Where the coils of a 200 V three-phase motor cross beyond the stator's ends, wires of different phases would lie against each other with only their enamel between them. At each end the crossing coils form two layers round the shaft's axis: the inner one ends at a radius of 48 mm and the outer one starts at 48.6 mm. They cross between 10 and 23 mm from the stack's face. The insulation goes in after the coils, is soaked in varnish and baked, and then lives at about 140 °C. With one at each end of the motor, 4,000 are used a year.

It has to be threaded between finished coils, so it must be thin and bend easily. I use a strip of class F polyester laminate, good for 155 °C, whose fleece faces take up varnish and bond to the wires.

The strip is 0.35 mm thick in a gap of 0.6 mm, so it slides in without scraping the enamel. Its 13 mm width covers the whole crossing zone and no more, which leaves the coils' outer bends open to varnish. Cut on a steel-rule die and rolled, it forms a ring of 96 mm inside diameter that lies on the inner layer. The ring is open, because a closed one can't be threaded in behind the coils' outer bends. A strip 300 mm long, against 302.7 mm round the ring, keeps its ends 2.7 mm apart, whereas lapped ends would be 0.7 mm thick in the 0.6 mm gap. The opening lies in line with the middle of one coil's outer bend, where both layers are that coil's own wires.

The model, in CadQuery:

```python
"""Phase separator. A strip between the end turns' two layers, where the phases cross; drawn as it lies there, an open ring.

z runs along the shaft's axis, from the strip's edge toward the stack, which is 10 mm from the stack's face.
"""

import cadquery as cq

WEDGE = (0.35, 4, 0.4)  # the slots' wedges, of the same sheet as this strip: sheet's thickness, leg, inner radius; only the first is used here
INNER_LAYER = (42.4, 48)
END_TURN = (5, 10, 23, 29)  # from the stack: straight, parted into layers, crossed, knuckle
SEPARATOR = (WEDGE[0], END_TURN[2] - END_TURN[1])  # thick, wide
OPENING = 2.7  # between the ends of a strip 300 long; on +x, in line with the middle of a coil's outer bend

opening = (
    cq.Workplane("XY")
    .center(INNER_LAYER[1], 0)
    .rect(4 * SEPARATOR[0], OPENING)
    .extrude(SEPARATOR[1])
)

result = (
    cq.Workplane("XY")
    .circle(INNER_LAYER[1] + SEPARATOR[0])
    .circle(INNER_LAYER[1])
    .extrude(SEPARATOR[1])
    .cut(opening)
)
```
